Pilots shut the arm locks of a folding drone by hand, often with wet gloves, pushing with about 60 N on a bare steel lever. The lever needs a grip.

- The lever's bar is 6 × 22 mm in section, with square edges, and ends 70 mm from its pivot.
- A spring catch works on the bar up to 33 mm from the pivot and must stay free.
- With the lock shut, there are 12 mm between the bar and the arm's tube, and fingers have to get in there.
- The grip must not slide off or turn. It sees sun, pesticide and washing.
- Each drone has four such levers, and we build 5,000 drones a year.

The bar has the same section all along, so the grip can be a length of tube: EPDM, extruded as a rectangular profile and cut off. That needs only a simple die, and no mould.

Inside it matches the bar at 6 × 22 mm, and the flat shape stops it from turning. It is glued on, so it can't slide off. The wall is 1.5 mm, enough to cover the steel's square edges while leaving 10.5 mm for fingers beside the arm's tube. The outer corners are rounded to 2 mm for the hand.

It runs from 36 to 70 mm from the pivot. That leaves 3 mm free beside the catch and brings the rubber flush with the lever's end, where 60 N has the most leverage.

CAD program (CadQuery, mm):

```python
"""Handle sleeve."""

import cadquery as cq

GRIP = (3, 11)
GRIP_X = (36, 70)

result = (
    cq.Workplane("YZ", origin=(GRIP_X[0], 0, 0))
    .rect(2 * (GRIP[0] + 1.5), 2 * (GRIP[1] + 1.5))
    .extrude(GRIP_X[1] - GRIP_X[0])
    .edges("|X")
    .fillet(2)
    .faces(">X")
    .workplane(origin=(GRIP_X[1], 0, 0))
    .rect(2 * GRIP[0], 2 * GRIP[1])
    .cutThruAll()
)
```
